Two swing doors close the lower front of a 330 kg floor-scrubbing robot. Design the one piece that both door locks catch on and both doors shut against.

Datum: floor, robot centreline, and the front edge of the steel base plate (x forward), in mm.
- The base plate's underside is at z 174.
- Each lock's cam, when shut, reaches in from y 173 to y 130, between z 140 and 156. Its front face is at x −6.7.
- Each shut door's back comes to x +2.0, between y 107 and 118 and z 115 and 179.
- A bumper backing plate, 200 wide, 4.76 thick and centred, hangs from the front of your piece, from z 174 down to z 64. A collision pushes it back with 1,400 N at z 73.

It gets splashed with detergent. We need 300 a year.

Cams and doors leave 8.7 mm between them, and the piece has to fill that. Plate of 7.94 mm does: bare, the cams pass 0.1 mm behind it and the doors stop after 0.7 mm of play. Powder coat of about 0.08 mm a face brings that down to 0.02 and 0.6 mm, so the door is pressed in while the key turns.

One laser-cut S235 blank serves both sides, so the two catches stay in line. It is 280 mm wide and welded by its top edge under the base plate. Two legs, from y 100 to 140, reach down to z 136. Each cam overlaps its leg by 10 mm, over the cam's full height.

Between the legs a 16 mm deep band joins them and gives the bumper plate something to be welded to. A collision bends the top edge with 1,400 x 101 N·mm. Over 280 x 7.94 mm that is 48 MPa, far below yield. The weld has less to stand on: 6.6 mm of the thickness lies under the base plate, and 1.34 mm in front of its edge. The collision pulls on the front, so weld both faces: the back along its whole width, and the front over the bumper plate's 200 mm, in the step between that plate's top and the base plate's edge. The front weld then takes 1,400 x 101 / 6.6 = 21,400 N, which is 36 MPa at a 3 mm throat. Powder coat after welding keeps the detergent off.

CAD program (FreeCAD, mm):

```python
"""Door keeper. x = 0 is its back face, 6.6 mm behind the base plate's front edge; y and z are the brief's."""

import FreeCAD as App
import Part
from FreeCAD import Vector

DOOR_LOCK = (165, 148)
LINK_T = 7.94
BASE_Z = 174


def about_z(half):
    """An outline seen from the front or rear, from one half."""
    return [*half, *((-y, z) for y, z in reversed(half))]


outline = about_z([(140, BASE_Z), (140, DOOR_LOCK[1] - 12), (100, DOOR_LOCK[1] - 12), (80, BASE_Z - 16)])
points = [Vector(0, y, z) for y, z in outline]
keeper = Part.Face(Part.makePolygon(points + points[:1])).extrude(Vector(LINK_T, 0, 0))

# this piece's corners get 3
corners = [e for e in keeper.Edges if e.BoundBox.XLength > LINK_T / 2]
keeper = keeper.makeFillet(3, corners)

result = keeper
Part.show(result)
```
